- Soft layer between the edge of a 5 mm glass door and the metal fittings clamped on it.
- Three per door, 1,500 a year: two in the pivot fittings and one in a spring clip on the lower edge.
- Datum: the fitting's inner floor. All three fittings are 45 mm long and 16.5 mm deep inside.
- Pivot fittings: 9.5 mm slot, where a 1.5 mm steel plate is screwed against the liner's side.
- Spring clip: 6.8 mm gap, with 1.2 mm inside bend radii.
- Load: the lower pivot fitting carries the door, 90 N, through the liner's floor.
- It must stay on the glass by itself while the fittings are pushed on.
- Dry shop.

The clip has the tightest room. The liner is 7 mm wide by itself and 5 + 2 x 1.2 = 7.4 mm on the glass, so it is nipped by 0.6 mm in the clip's 6.8 mm gap, less what the clip springs open. In the pivot fittings the same 7.4 mm leaves 2.1 mm, room for the 1.5 mm plate. So one shape does for all three.

It is a U pressed in EPDM in a two-part mould. The slot is 4.6 mm wide, so it pinches 5 mm glass and stays put during assembly. The side walls are 1.2 mm and the floor 1 mm, thin enough that the glass can't rock much. The door's weight puts about 90 / (43 x 5) = 0.4 MPa on the floor.

The mould opens along the height, so both ends lean by 3 degrees: 45 mm long at the open top and 43.3 mm at the floor. The two long bottom edges are rounded by 1.2 mm to sit in the clip's bends.

CAD program (CadQuery, mm):

```python
"""Liner."""

import math

import cadquery as cq

DOOR_T = 5
SQUEEZE = 0.2
SHOE_L = 45
SHOE_H = 23
SHOE_FLOOR = 6.5
LINER = 1
LINER_DRAFT = 3
CLIP_R = 1.2
LINER_W, LINER_H = DOOR_T + 2 * LINER, SHOE_H - SHOE_FLOOR
BASE = (True, True, False)


def liner_block():
    top = SHOE_L / 2
    bottom = top - LINER_H * math.tan(math.radians(LINER_DRAFT))
    return (
        cq.Workplane("XZ")
        .polyline([(-bottom, 0), (bottom, 0), (top, LINER_H), (-top, LINER_H)])
        .close()
        .extrude(LINER_W / 2, both=True)
        .edges("|X")
        .edges("<Z")
        .fillet(CLIP_R)
    )


slot = cq.Workplane("XY", origin=(0, 0, LINER)).box(
    SHOE_L, DOOR_T - 2 * SQUEEZE, LINER_H, centered=BASE
)

result = liner_block().cut(slot)
```
